A bench-top gel electrophoresis cell has a core that is lowered by hand into a clear acrylic tray. This part stands inside each end of the tray and steers the core to the middle. We need 2,000 a year.

Heights are from the tray's floor, widths about its centreline.

- The core's two side panels have inner faces 52 mm apart. Their ends stop 2 mm short of the tray's end wall.
- Catch the core from 6 mm off centre.
- Centre it within 0.6 mm by the time the panels' feet are 11 mm up. Glass rests 10 mm high stand 1.5 mm outside the panels.
- A post 26 mm wide comes down with the core on the centreline, to 14 mm above the floor.
- A wire hangs 9.7 mm from the end wall.
- A rough hand may push the core sideways with 100 N.
- Buffer of pH 8 to 9 stands 15 mm deep, at 4 to 55 °C. The tray is washed in mild detergent.

The core has to be centred before its feet pass the glass rests, and a post comes down in the middle. So the guide is two horns joined by a low web.

The horns are 26 mm high. Their outer edges start 38 mm apart at the tips, which catches a panel 7 mm out of place. They reach their full 51 mm at 11 mm height, leaving 0.5 mm a side before the feet meet the 10 mm rests.

The web is 10 mm high, 4 mm below the post. The horns stand 31 mm apart and clear it by 2.5 mm a side.

It is laser cut from 6 mm cast acrylic, which cements to the tray and stands the buffer. Against the end wall, 6 mm laps the panels by 4 mm and stays clear of the wire.

With 100 N at a horn's tip, the worst section is 8.1 mm lower, where the horn is 7 mm wide: 100 × 8.1 × 6 / (6 × 7²) = 16.5 MPa, well within acrylic's strength.

The part in build123d (millimetres):

```python
"""Core guide. Two horns that enter between the core's panels, and centre it before its legs are down at the rests."""

from build123d import *

THICK = 6
REST_H = 10
HORN_H, HORN_TIP, HORN_LEAD, HORN_PLAY = 26, 3.5, 6.5, 0.5
CORE_W = 52


def mirrored(half):
    """An outline that is symmetric about x = 0, from its right half."""
    return half + [(-x, y) for x, y in reversed(half)]


side = CORE_W / 2 - HORN_PLAY
tip = side - HORN_LEAD
with BuildPart() as guide:
    with BuildSketch():
        Polygon(*mirrored([(side, 0), (side, REST_H + 1), (tip, HORN_H), (tip - HORN_TIP, HORN_H), (tip - HORN_TIP, REST_H)]), align=None)
    extrude(amount=THICK)

result = guide.part
```
